Inside the slim cover of a powered leg, a circuit board must stand clear of a flat aluminium link. A nut plate slides along a track in the link, underneath. Two identical supports per board carry the board and also hold the cover's sides.

Datum: the link's outer face; x from the middle of the track.

- Link: M3 threads at x ±16, with at least 8 mm of depth.
- Track: 18.4 mm wide; the nut plate in it is 18 mm wide, flush with the link's face, and must slide freely.
- Board: underside 12 mm above the link, 3.2 mm holes at x ±16, 1.6 mm thick.
- Cover: inner walls 79 mm apart; M3 screws come through them at a height of 8 mm, along x, one a side, into the upper support only.
- The leg swings all day; the cover gets knocked.
- Room along the leg: 12 mm.
- 480 a year.

Each support is a beam across the link that the board screws clamp down, and whose ends take the cover screws. It is milled on its side from 6061 aluminium, so the whole profile comes from one set-up. A jig then locates the holes.

The beam is 12 mm high, which sets the board's height, and 8 mm wide along the leg. At 78.9 mm long it fills the cover to within 0.05 mm a side, so a knock on the cover lands on metal. The M3 threads in its ends are 7 mm deep; those of the lower beam stay empty, so that one part serves both places.

A relief 1.5 mm high in the underside clears the flush nut plate. Its flanks slope out to x ±9.5, just beyond the track, and the rest sits flat on the link. Plain 3.4 mm holes at x ±16 let one M3 screw pass through board and beam into the link.

The part in FreeCAD (millimetres):

```python
"""Board bridge. Spans the nut plate's track, and carries the driver board and the cover."""

import FreeCAD as App
import Part
from FreeCAD import Vector

PITCH = {3: 0.5, 4: 0.7, 5: 0.8, 6: 1.0, 8: 1.25, 10: 1.5, 12: 1.75, 16: 1.0, 18: 1.5}
CLEAR = {3: 3.4, 4: 4.5, 5: 5.5, 6: 6.6, 8: 9, 10: 11}
BRIDGE_H = 12
BRIDGE_PITCH = 32
STEM_W = 84
SKIN = 2.5
BRIDGE_L = STEM_W - 2 * SKIN - 0.1
UP = (0, 0, 1)


def mirrored(half):
    """The corners of a symmetric outline, from those on its +x side."""
    return half + [(-x, z) for x, z in reversed(half) if x]


def drill(shape, d, spots, way, depth):
    for spot in spots:
        shape = shape.cut(Part.makeCylinder(d / 2, depth, Vector(*spot), Vector(*way)))
    return shape


def tap(shape, size, spots, way, depth):
    """A blind thread, drilled three pitches deeper."""
    shape = drill(shape, size, spots, way, depth)
    return drill(shape, size - PITCH[size], spots, way, depth + 3 * PITCH[size])


corners = mirrored([(8, 1.5), (9.5, 0), (BRIDGE_L / 2, 0), (BRIDGE_L / 2, BRIDGE_H)])
points = [Vector(x, -4, z) for x, z in corners]
part = Part.Face(Part.makePolygon(points + points[:1])).extrude(Vector(0, 8, 0))
part = drill(part, CLEAR[3], [(s * BRIDGE_PITCH / 2, 0, 0) for s in (1, -1)], UP, BRIDGE_H)
for s in (1, -1):
    part = tap(part, 3, [(s * BRIDGE_L / 2, 0, 8)], (-s, 0, 0), 7)

result = part
Part.show(result)
```
